A belly-landing model aircraft slides on soft foam ridges, and two of them, left and right, need protection from gravel.

In the ridge's own frame, x runs along it and z up from its lowest guide point, in mm:

- The ridge is symmetrical. Its cross-section is a smooth curve guided by half widths of 0 at z 0, 3.2 at z 1.2, 9.7 at z 9, 16.1 at z 18.5 and 23 at z 28.
- Its keel rises from the lowest point, at x 455, by 0.5 at x 425 and 490, 7 at x 390, 8 at x 530, 22 at x 360 and 24 at x 565.
- The cover is bonded on and may add no more than 1 mm below the keel.
- One ridge may carry the whole aircraft, 10 N, while sliding at about 12 m/s.
- Each gram counts.
- 20,000 a year.

The foam already carries the load, so this piece only has to resist scraping. A thin hard skin does that. I vacuum-form it from PVC sheet over a copy of the ridge, so it fits the curve and can be bonded over its whole inside.

The wall is about 0.4 mm, well inside the 1 mm allowed below the keel and light enough to forget.

It is trimmed on one flat plane 16 mm above its own lowest line. That makes it about 178 mm long, and its edge ends well up the flanks, away from the strip that touches the ground, where gravel could lift it. A single flat cut also keeps trimming simple.

Because the ridge is symmetrical, the same piece fits left and right, and one tool makes all 20,000.

The model, in CadQuery:

```python
"""Side skid guard."""

import cadquery as cq

SKID_FLANK = 28
SIDE_KEEL = [(360, 22), (390, 7), (425, 0.5), (455, 0), (490, 0.5), (530, 8), (565, 24)]
SIDE_SKID_HALF = 23
SIDE_GUARD_DEEP = 16
GUARD = 0.4  # wall of the formed guards


def faired(rows, x):
    """The row at x, on fair curves that pass through the given rows and never overshoot them."""
    k = min(max(sum(row[0] <= x for row in rows) - 1, 0), len(rows) - 2)
    step = rows[k + 1][0] - rows[k][0]
    t = (x - rows[k][0]) / step

    def slope(i, column):
        near = [(b[column] - a[column], b[0] - a[0]) for a, b in zip(rows[max(i - 1, 0):], rows[max(i - 1, 0) + 1:i + 2])]
        (rise_a, run_a), (rise_b, run_b) = near[0], near[-1]
        if rise_a * rise_b <= 0:
            return 0
        return 3 * (run_a + run_b) / ((run_a + 2 * run_b) * run_a / rise_a + (2 * run_a + run_b) * run_b / rise_b)

    return (x, *((1 + 2 * t) * (1 - t) ** 2 * rows[k][c] + t * (1 - t) ** 2 * step * slope(k, c)
                 + t * t * (3 - 2 * t) * rows[k + 1][c] + t * t * (t - 1) * step * slope(k + 1, c) for c in range(1, len(rows[0]))))


def guided(points):
    """A cubic spline drawn by its guide points (seven or more)."""
    p = [cq.Vector(*point) for point in points]
    n = len(p) - 3
    knots = [
        p[0],
        p[1] * (1 / 4) + p[2] * (7 / 12) + p[3] * (1 / 6),
        *(p[i] * (1 / 6) + p[i + 1] * (2 / 3) + p[i + 2] * (1 / 6) for i in range(2, n - 1)),
        p[-4] * (1 / 6) + p[-3] * (7 / 12) + p[-2] * (1 / 4),
        p[-1],
    ]
    tangents = [(p[1] - p[0]) * 3, (p[-1] - p[-2]) * 3]
    return cq.Edge.makeSpline(knots, tangents=tangents, parameters=[float(i) for i in range(n + 1)], scale=False)


def skid(keel, half, grow=0):
    """A ridge with a round keel, whose deepest point is at z = 0 once its guard is on."""
    side = [(0.14 * half + 0.8 * grow, GUARD - grow + 0.8), (0.42 * half + 1.25 * grow, 0.32 * SKID_FLANK), (0.7 * half + 1.25 * grow, 0.66 * SKID_FLANK), (half + 1.25 * grow, SKID_FLANK)]
    ridge = [*((-y, z) for y, z in reversed(side)), (0, GUARD - grow - 0.4), *side]
    sections = []
    for k in range(13):
        x, rise = faired(keel, keel[0][0] + (keel[-1][0] - keel[0][0]) * k / 12)
        points = [(x, y, z + rise) for y, z in ridge]
        top = cq.Edge.makeLine(cq.Vector(*points[-1]), cq.Vector(*points[0]))
        sections.append(cq.Wire.assembleEdges([guided(points), top]))
    return cq.Workplane(obj=cq.Solid.makeLoft(sections))


keel = SIDE_KEEL
half = SIDE_SKID_HALF
deep = SIDE_GUARD_DEEP

below = (
    cq.Workplane("XY", origin=((keel[0][0] + keel[-1][0]) / 2, 0, deep))
    .rect(300, 100)
    .extrude(-50)
)

result = skid(keel, half, GUARD).intersect(below).cut(skid(keel, half))
```
